- Seal under the cast cover on the right side of a robot arm's shoulder, IP67.
- Datum: the waist axis at floor level; x forward, z up.
- The cover's rim runs round four circles joined by tangents: centre (6, 323) radius 41; (48, 342) radius 27; (50, 430) radius 65; (1, 360) radius 39 mm.
- M4 screws at (107, 445.3), (20.5, 481.1), (−31, 353), (2, 289) and (67, 336). Each has a metal land of 6.1 mm diameter on the cover, which stops it 2 mm from the casting.
- A round recess of 104 mm diameter about (50, 430) holds a bearing flange. Cables cross the middle.
- Screw torque 1.2 N m at most. 400 a year.

Five lightly tightened screws pull down a rim that is about 210 mm tall, so the seal has to yield easily. Closed-cell foam of 3 mm, squeezed to the 2 mm that the lands allow, does that. It is die cut, which handles the curved outline as readily as a square.

The band follows the rim, 0.3 mm inside it and 4.7 mm wide, and leaves the whole middle open for the cables.

The screws sit on the band's inner side. Each gets a 6.3 mm hole, clear of its land, in a round ear with 3 mm of foam about the hole. The two upper screws are 59 mm from the shoulder's centre, so their ears reach in to 52.9 mm and just miss the recess, whose edge is at 52. Outside those holes 2.5 mm of foam is left.

The part in build123d (millimetres):

```python
"""Shoulder gasket, drawn flat: x is forward, y is the height above the floor, and z is the foam's thickness."""

import math
from collections import namedtuple
from build123d import *

SHOULDER_X, SHOULDER_Z = 50, 430
GASKET = 3
LAND = 0.8
CLEARANCE = {3: 3.4, 4: 4.5, 5: 5.5, 6: 6.6, 8: 9, 10: 11}
X = Vector(1, 0, 0)
Y = Vector(0, 1, 0)


def facing(way, x=0, y=0, z=0, across=None):
    """A place whose z axis points along way."""
    return Plane((x, y, z), across or (Y * way.X if way.X else X), way).location


def polar(radius, angle, x=0, y=0):
    return x + radius * math.cos(math.radians(angle)), y + radius * math.sin(math.radians(angle))


BARREL_R = 67
Cover = namedtuple("Cover", "rim height lean edge screws size seat slope panel notches ends", defaults=(None, None, (), ()))
SHOULDER_COVER = Cover([(6, 323, 41), (48, 342, 27), (SHOULDER_X, SHOULDER_Z, BARREL_R - 2), (1, 360, 39)], 25, 11, 12,
                       [polar(59, 15, SHOULDER_X, SHOULDER_Z), polar(59, 120, SHOULDER_X, SHOULDER_Z), (-31, 353), (2, 289), (67, 336)], 4, 6, (facing(X), (280, 7), (338, 25.5)))


def outline(arcs, grow=0):
    """The wire round a list of arcs, grown all round."""
    turns = [math.atan2(b[1] - a[1], b[0] - a[0]) - math.acos((a[2] - b[2]) / math.dist(a[:2], b[:2])) for a, b in zip(arcs, arcs[1:] + arcs[:1])]
    bows = []
    for (x, y, r), first, last in zip(arcs, turns[-1:] + turns, turns):
        sweep = (last - first) % math.tau - math.tau * (r < 0)
        bows.append([polar(r + grow, math.degrees(first + sweep * part), x, y) for part in (0, 0.5, 1)])
    return Wire([edge for a, b in zip(bows, bows[1:] + bows[:1]) for edge in (Edge.make_three_point_arc(*a), Edge.make_line(a[2], b[0]))])


def area(arcs, grow=0):
    return Face(outline(arcs, grow))


def land_radius(cover):
    return CLEARANCE[cover.size] / 2 + LAND


SEAM_WASHER = (4.3, 9)  # bore and outside of a spacer for covers without lands; not used here, as this cover has lands
cover = SHOULDER_COVER
rim = None
opening = None
web = 5

bore = land_radius(cover) + 0.1 if cover.height else SEAM_WASHER[1] / 2
eye = bore + GASKET
with BuildSketch() as hole:
    add(opening or area(cover.rim, -web))
    with Locations(*cover.screws):
        Circle(eye, mode=Mode.SUBTRACT)
    nooks = [v for v in hole.vertices() if any(math.dist((v.X, v.Y), screw) < eye + 0.01 for screw in cover.screws)]
    if nooks:
        fillet(nooks, 0.5)
with BuildPart() as piece:
    with BuildSketch():
        add(rim or area(cover.rim, -0.3))
        add(hole.sketch, mode=Mode.SUBTRACT)
        with Locations(*cover.screws):
            Circle(bore, mode=Mode.SUBTRACT)
    extrude(amount=GASKET)

result = piece.part
```
